When a robot's base axis overruns at full speed, something has to soak up the arm's energy between a lug on the turning shoulder and a steel dog. There is one such piece on each side of the dog; 2,000 a year.

- Energy: 180 J in one hit; renewed afterwards.
- Room: a ring-shaped gap between the shoulder's neck at 54 mm radius and the column's wall at 82 mm, 26 mm high, with a greased steel ring as its floor. Beyond the ring's rim, at 73 mm, the gap is open 25 mm further down.
- Dog: 12.7 mm thick, centred on the 0 degree line, reaching in to 55 mm radius. One end of the piece must stay on its flank.
- Lug: 24 mm wide. It should touch the free end when its middle stands at 102 degrees.
- The free end must slide past a fixed lug, which stands in from the column's wall to 74 mm radius, without catching.
- Grease, 0 to 40 °C.

180 J in a narrow ring leaves one way out: fill the whole arc between dog and lug with rubber. Between radii of 55 and 73 mm, 25 mm high, that is about 95 mm of length and 43 cm3, so each cubic centimetre takes 4.2 J.

Urethane of 95 Shore A can store that; I estimate a squeeze of about 40%, which a test must confirm. Rubber keeps its volume, so its section then swells from 450 to 750 mm2. The gap offers 28 x 26 = 728 mm2 above the ring and about 9 x 25 = 225 mm2 more beyond its rim. A short block would bottom out and pass the blow on.

The shape is flat, so it is cut from 25 mm sheet and needs no mould. One end is cut parallel to the dog's flank for a full bond. The other is cut parallel to the lug's face, so that it is met flat and not on a corner.

It clears the neck inside and the fixed lug outside by 1 mm each. The free end's outer corner has a 3 mm chamfer, which leads it past the fixed lug. Only the one end is bonded, so the whole length can give.

The model, in OpenSCAD:

```openscad
// Stop buffer. An arc between the dog's flank and the neck's lug.

$fn = 360;

STOP_RING_D = 146;
NECK_LUG = 24;
DOG_T = 12.7;
BUFFER_W = 18;  // urethane rubber of 95 Shore A
BUFFER_H = 25;
DOG_LAG = 78;  // the ring slips so far each way, which lets the base axis pass half a turn
CHAMFER = 3;

R = STOP_RING_D / 2;

module ring() {
    difference() {
        circle(R);
        circle(R - BUFFER_W);
    }
}

// Cuts the outer corner of the free end, whose face lies at x = NECK_LUG / 2
module corner_cut() {
    corner = acos(NECK_LUG / 2 / R);
    end = corner - 2 * asin(CHAMFER / 2 / R);
    a = [NECK_LUG / 2, R * sin(corner) - CHAMFER];
    b = R * [cos(end), sin(end)];
    low = a - (b - a);
    high = b + (b - a);
    polygon([low, high, [low.x, high.y]]);
}

linear_extrude(BUFFER_H)
difference() {
    intersection() {
        ring();
        translate([-R, DOG_T / 2]) square(2 * R);
        rotate(90 - DOG_LAG) translate([NECK_LUG / 2, -R]) square(2 * R);
    }
    rotate(90 - DOG_LAG) corner_cut();  // it leads the free end past the column's lug
}
```
